- This gasket lies between the flat underside of a valve body and the plastic foot that closes it.
- Datum: the centre of the underside, x lengthwise, y across, in mm.
- It seals three mouths in the body, each 3.8 (x) by 6.8 (y), at x = −14, 0 and 14. The middle one holds supply air at up to 7 bar, the outer two exhaust air.
- It must also lead supply air from the middle mouth to a 1.2 mm riser in the body at (19.4, 0), past the exhaust at 14. Body and foot have no channel for this.
- The foot can have a recess 1.0 deep that follows the gasket's outer edge with 0.1 play. Foot and body touch round it. In each exhaust mouth an island of the foot, 3.1 by 6.1, keeps the gasket from being pushed in.
- Limits: the foot's edges at y = ±7.75, a latch from x = 22.2, and 2.2 mm screw holes at (−7, 0.5), (7, 0.5) and (21.8, 5.7).
- 0 to 45 °C, dry air, 200,000 a year.

The supply air needs a way round the exhaust mouth, and the gasket can be that way. A slot 1.5 mm wide leaves the middle mouth, runs along y = 5.2, turns at x = 17.7 and ends at the riser. Body and foot close it above and below. It is moulded 1.5 mm wide, but squeezed rubber keeps its volume: each 1 mm border spreads to 1.25 mm, 0.1 mm into the recess's play and 0.15 mm into the channel. That leaves a section of about 1.2 x 1.0 = 1.2 mm², only just more than the riser's 1.1 mm², so the riser remains the narrower part.

A border 1 mm wide runs round every opening, and 1.05 mm parts the channel from the exhaust. The left exhaust's ring would be a loose piece, so a 1 mm tie joins it to the rest, clear of the screw at x = −7. The bench then handles one gasket.

The thickness is 1.25 mm. In the 1.0 mm recess that gives 20% squeeze, set by the faces meeting. The tie would be too thick at that: its section of 1 x 1.25 = 1.25 mm² would have only 1.2 x 1.0 = 1.2 mm² of recess, and would hold the faces up to 0.04 mm apart there. It seals nothing, so between the rings it is only 0.9 mm thick, and lies 0.1 mm clear of the body.

It is compression moulded in nitrile, with the parting line at half height, so flash stays off the sealing faces.

The model, in build123d:

```python
"""Foot gasket, unsqueezed. z = 0 is its lower face, on the recess's floor, 1.0 below the datum."""

from build123d import *

CUT = Mode.SUBTRACT
CHAMBER_PITCH = 7
CHAMBERS = [k * CHAMBER_PITCH for k in range(-2, 3)]  # the first, middle and last have mouths in the underside
SLOT_W, SLOT_L = 3.8, 6.8  # the mouths
RISER_X, CHANNEL_X, CHANNEL_Y, CHANNEL_W = 19.4, 17.7, 5.2, 1.5  # supply air from the middle mouth
CHANNEL = [(0, 0), (0, CHANNEL_Y), (CHANNEL_X, CHANNEL_Y), (CHANNEL_X, 0), (RISER_X, 0)]
BEAD = 1
GASKET_T = 1.25
TIE_T = 0.9  # less than the recess's depth, so that the tie doesn't hold the faces apart


def foot_ways(grow=0):
    """The three mouths, and the channel that leads from the middle one round the exhaust at x = 14 to the riser."""
    with BuildSketch() as ways:
        with Locations(*[(x, 0) for x in CHAMBERS[::2]]):
            RectangleRounded(SLOT_W + 2 * grow, SLOT_L + 2 * grow, 1 + grow)
        for a, b in zip(CHANNEL, CHANNEL[1:]):
            SlotCenterPoint((Vector(a) + b) / 2, b, CHANNEL_W + 2 * grow)
        if grow:  # the tie that makes the gasket one piece
            with Locations((CHAMBERS[1], 1 - SLOT_L / 2)):
                Rectangle(2 * CHAMBER_PITCH - SLOT_W, 2 * grow - BEAD)
    return ways.sketch


ways = foot_ways

with BuildPart() as seal:
    with BuildSketch():
        add(ways(BEAD))
        add(ways(), mode=CUT)
    extrude(amount=GASKET_T)
    with Locations((CHAMBERS[1], 1 - SLOT_L / 2, TIE_T)):  # thins the tie between the rings
        Box(2 * CHAMBER_PITCH - SLOT_W - 2 * BEAD, 2 * BEAD, GASKET_T, align=(Align.CENTER, Align.CENTER, Align.MIN), mode=CUT)

result = seal.part
```
